The upper part of a robot head's hood needs a back and a floor that keep hands and dirt from the motor inside, let its heat out, and carry a bracket for a cable chain that pulls with about 10 N. With heights from the floor's underside and depths forward from the back's outer face, the hood's side sheets stand 105 mm apart and bring M3 screws at (height, depth) 173, 8; 10, 8; and 8, 66; the lid lies at height 183 and a fixed plate at depth 77. The bracket's M3 screws enter at height 100, 4 mm left and 40 mm right of the middle as seen from behind, its foot covers the back from height 92 to 134 and from 16 mm left to 50 mm right, a bundle of leads needs a 16 mm grommet at height 149, 36 mm right, and the motor's axis is at height 141 with its tail 15 mm from the back. Build rate: 300 a year.

Back and floor can be one sheet with a single bend between them, so I cut it by laser from 1.5 mm DC01 and fold it; no tool is needed for 300 a year.

The side sheets need threads to pull against. Flanges 14 mm deep along both edges of the back, and short ones, 22 mm long, at the floor's front end, take clinch nuts at the three screw points on each side. The back's flanges start 4.5 mm above the floor's underside, so the bends do not run into each other at the corners. The floor ends at depth 76, 1 mm short of the fixed plate. Behind its short flanges, a floor only as wide as its bend to the back, 96 mm, would leave a strip of 4.5 x 54 mm open along each side sheet, where dirt gets in. So the floor is 104 mm wide from depth 4.5 to 52.5, which leaves 0.5 mm on each side. Only the reliefs for the bends stay open there, a notch 4.5 mm square at each rear corner and a slit 1.5 mm wide behind each short flange; both are narrower than the vents.

Two more clinch nuts in the back hold the chain's bracket, so it can be fitted from outside after the hood is closed. Five slots of 56 x 5 mm lie behind the motor's tail: long enough to let warm air out, too narrow for a finger. The bracket's foot covers the lowest 21 mm of three of them, which leaves 78% of their area open.

The model, in CadQuery:

```python
"""Hood back."""

import cadquery as cq

SHEET = 1.5
CLINCH_HOLE = {3: 4.2, 4: 5.4}  # for clinch nuts
WIDE_GROMMET = 16

HOOD_HALF = 54
HOOD_HEIGHT = 349
HOOD_BACK = -104
HOOD_STEP = 163
LID_T = 3
SPINE_HALF, SPINE_T, SPINE_LENGTH = HOOD_HALF - SHEET, 12, HOOD_HEIGHT - LID_T
BACK_T = 15
HOOD_BACK_SCREWS = [(336, -96), (173, -96), (171, -38)]
HOOD_CABLE = (312, 36)
Z_MOTOR_X = 304
X_BRACKET_SCREWS = [(263, -4), (263, 40)]


def make_hood_back():
    """Back and floor of the hood's upper part, with flanges for the two side sheets.

    x is upward, with the floor's underside at 163; z is forward, with the back's outer face at -104; y is to the right as seen from behind.
    """
    half, bend, floor_end = SPINE_HALF, 2 * SHEET, -SPINE_T - BACK_T - 1
    inner = half - SHEET
    floor_top, back_front = HOOD_STEP + SHEET, HOOD_BACK + SHEET

    # floor and back, bent from one sheet
    back = (
        cq.Workplane("XZ")
        .polyline([
            (HOOD_STEP, floor_end), (HOOD_STEP, HOOD_BACK), (SPINE_LENGTH, HOOD_BACK),
            (SPINE_LENGTH, back_front), (floor_top, back_front), (floor_top, floor_end),
        ])
        .close()
        .extrude(half - bend - 1.5, both=True)
    )
    back = back.edges("|Y").edges("<<X[1] and <<Z[1]").fillet(SHEET)
    back = back.edges("|Y").edges("<X and <Z").fillet(bend)

    edge, rear, front = half - 0.5, HOOD_BACK + bend + 1.5, floor_end - 22 - 1.5  # between the bends the floor reaches to 0.5 from the side sheets
    floor = (
        cq.Workplane("XY", origin=(HOOD_STEP, 0, rear))
        .box(SHEET, 2 * edge, front - rear, centered=(False, True, False))
    )

    # back with its side flanges
    flange_end = HOOD_BACK + 14
    back_start = HOOD_STEP + bend + 1.5
    back_flanges = (
        cq.Workplane("YZ", origin=(back_start, 0, 0))
        .polyline([
            (-half, flange_end), (-half, HOOD_BACK), (half, HOOD_BACK), (half, flange_end),
            (inner, flange_end), (inner, back_front), (-inner, back_front), (-inner, flange_end),
        ])
        .close()
        .extrude(SPINE_LENGTH - back_start)
    )
    back_flanges = back_flanges.edges("|X").edges("<<Z[1]").fillet(SHEET)
    back_flanges = back_flanges.edges("|X").edges("<Z").fillet(bend)

    # front of the floor with its side flanges
    flange_top = HOOD_STEP + 14
    floor_flanges = (
        cq.Workplane("XY", origin=(0, 0, floor_end - 22))
        .polyline([
            (flange_top, half), (HOOD_STEP, half), (HOOD_STEP, -half), (flange_top, -half),
            (flange_top, -inner), (floor_top, -inner), (floor_top, inner), (flange_top, inner),
        ])
        .close()
        .extrude(22)
    )
    floor_flanges = floor_flanges.edges("|Z").edges("<<X[1]").fillet(SHEET)
    floor_flanges = floor_flanges.edges("|Z").edges("<X").fillet(bend)

    back = back.union(floor).union(back_flanges).union(floor_flanges)

    side_holes = (
        cq.Workplane("XZ")
        .pushPoints(HOOD_BACK_SCREWS)
        .circle(CLINCH_HOLE[3] / 2)
        .extrude(half, both=True)
    )
    rear_face = cq.Workplane("XY", origin=(0, 0, HOOD_BACK))
    bracket_holes = rear_face.pushPoints(X_BRACKET_SCREWS).circle(CLINCH_HOLE[3] / 2).extrude(SHEET)
    vents = (  # vents behind the motor's tail
        rear_face
        .pushPoints([(Z_MOTOR_X, y) for y in (-36, -24, -12, 0, 12)])
        .slot2D(56, 5)
        .extrude(SHEET)
    )
    cable_hole = rear_face.pushPoints([HOOD_CABLE]).circle(WIDE_GROMMET / 2).extrude(SHEET)
    return back.cut(side_holes).cut(bracket_holes).cut(vents).cut(cable_hole)


result = make_hood_back()
```
